- Purpose: stops the hinged rear leg of an easel when it has swung 43.4 degrees from the front frame.
- Datum: the hinge pin. The frame's back face and the leg's front face each lie 3 mm from it.
- Fixing points: one on each face, 697 mm from the pin, with a 3.5 mm screw under an 11 mm washer.
- Open, the straight line between the faces just above the screws is 515 mm, and meets each face at about 68 degrees.
- Shut, the faces lie only 6 to 10 mm apart, and the part must fit between them without being taken off.
- Pull: 68 N, when all the weight stands on the rear foot.
- Folded and opened daily, indoors.
- 20,000 a year.

A part that pulls when open and vanishes into a 6 mm gap when shut should be flexible. I choose woven polyester tape, 15 mm wide and 1 mm thick, which hangs slack as the leg closes.

The free span is 515 mm. Each end turns down against its face, with the fold 7.5 mm from the screw, just clear of the washer's rim. The tape then runs on for 15 mm past the screw, about four hole diameters, so that the hole doesn't tear out.

At a 3.7 mm hole, 11.3 mm² of tape is left, and 68 N gives 6 MPa, which is little for polyester. The washer spreads the pull around the hole.

A laser cuts outline and holes in one go. Its heat fuses the edges, which would otherwise fray at the holes first.

CAD program (FreeCAD, mm):

```python
"""Spread tape. Taut along x from the rear fold, with both ends turned down."""

from math import acos, asin, atan2, cos, degrees, hypot, radians, sin, tan

import FreeCAD as App
import Part
from FreeCAD import Vector

LEAN = 22  # frame from upright
SPLAY = 6  # each front leg
END_R = 4  # feet and leg tops
LOWER_Z = 275
REAR_L = 968
HINGE_Z = 972
KNUCKLE_D = 6
TAPE_W, TAPE_T, TAPE_R = 15, 1, 2
TAPE_TAB, TAPE_TAIL = 7.5, 15  # from a screw to the fold at its washer's rim, and to the end
TAPE_HOLE = 3.7
TAPE_AT = HINGE_Z - LOWER_Z  # the tape's two screws face each other when the leg is folded


def placement(x, z, angle=0):
    """A place in the xz plane, turned about y."""
    return App.Placement(Vector(x, 0, z), App.Rotation(Vector(0, 1, 0), angle))


def point(loc, x, z):
    """The place of a point given in the xz plane of loc."""
    return loc.multVec(Vector(x, 0, z))


def folds(shape, z):
    """The edges across the tape at height z."""
    return [
        edge for edge in shape.Edges
        if abs(edge.Length - TAPE_W) < 1e-5
        and all(abs(vertex.Z - z) < 1e-5 for vertex in edge.Vertexes)
    ]


HEEL = (sin(radians(LEAN)), cos(radians(LEAN)) * cos(radians(SPLAY)))
FRAME = placement(0, END_R * (hypot(*HEEL) - sum(HEEL)), -LEAN)
PIN = FRAME * placement(-KNUCKLE_D / 2, HINGE_Z)
TOE = (KNUCKLE_D / 2 + END_R, REAR_L - END_R)
REAR_TILT = degrees(acos((point(PIN, 0, 0).z - END_R) / hypot(*TOE)) - atan2(*TOE))
OPEN = LEAN + REAR_TILT
REAR = PIN * placement(0, 0, OPEN) * placement(-KNUCKLE_D / 2, 0)
TAPE_FRONT = point(FRAME, -TAPE_T / 2, LOWER_Z + TAPE_TAB)
TAPE_REAR = point(REAR, TAPE_T / 2, TAPE_TAB - TAPE_AT)
TAPE_SPAN = (TAPE_FRONT - TAPE_REAR).Length
TAPE_SLOPE = degrees(asin((TAPE_FRONT.z - TAPE_REAR.z) / TAPE_SPAN))
TAPE_FOLDS = (90 - REAR_TILT - TAPE_SLOPE, 90 - LEAN + TAPE_SLOPE)  # rear, front

rear = placement(0, 0, -TAPE_FOLDS[0])
front = placement(TAPE_SPAN, 0, TAPE_FOLDS[1])

# outline with sharp folds: along the top, then back along the underside
half = TAPE_T / 2
end = TAPE_TAB + TAPE_TAIL
rear_miter, front_miter = (half * tan(radians(fold / 2)) for fold in TAPE_FOLDS)
outline = [
    point(rear, -end, half),
    Vector(-rear_miter, 0, half),
    Vector(TAPE_SPAN + front_miter, 0, half),
    point(front, end, half),
    point(front, end, -half),
    Vector(TAPE_SPAN - front_miter, 0, -half),
    Vector(rear_miter, 0, -half),
    point(rear, -end, -half),
]

profile = Part.Face(Part.makePolygon(outline + outline[:1]))
profile.translate(Vector(0, -TAPE_W / 2, 0))
tape = profile.extrude(Vector(0, TAPE_W, 0))
tape = tape.makeFillet(TAPE_R, folds(tape, -half))  # inside of the folds
tape = tape.makeFillet(TAPE_R + TAPE_T, folds(tape, half))  # outside of the folds

for loc, x in ((rear, -TAPE_TAB), (front, TAPE_TAB)):
    axis = loc.Rotation.multVec(Vector(0, 0, 1))
    hole = Part.makeCylinder(TAPE_HOLE / 2, 2 * TAPE_T, point(loc, x, -TAPE_T), axis)
    tape = tape.cut(hole)

result = tape
Part.show(result)
```
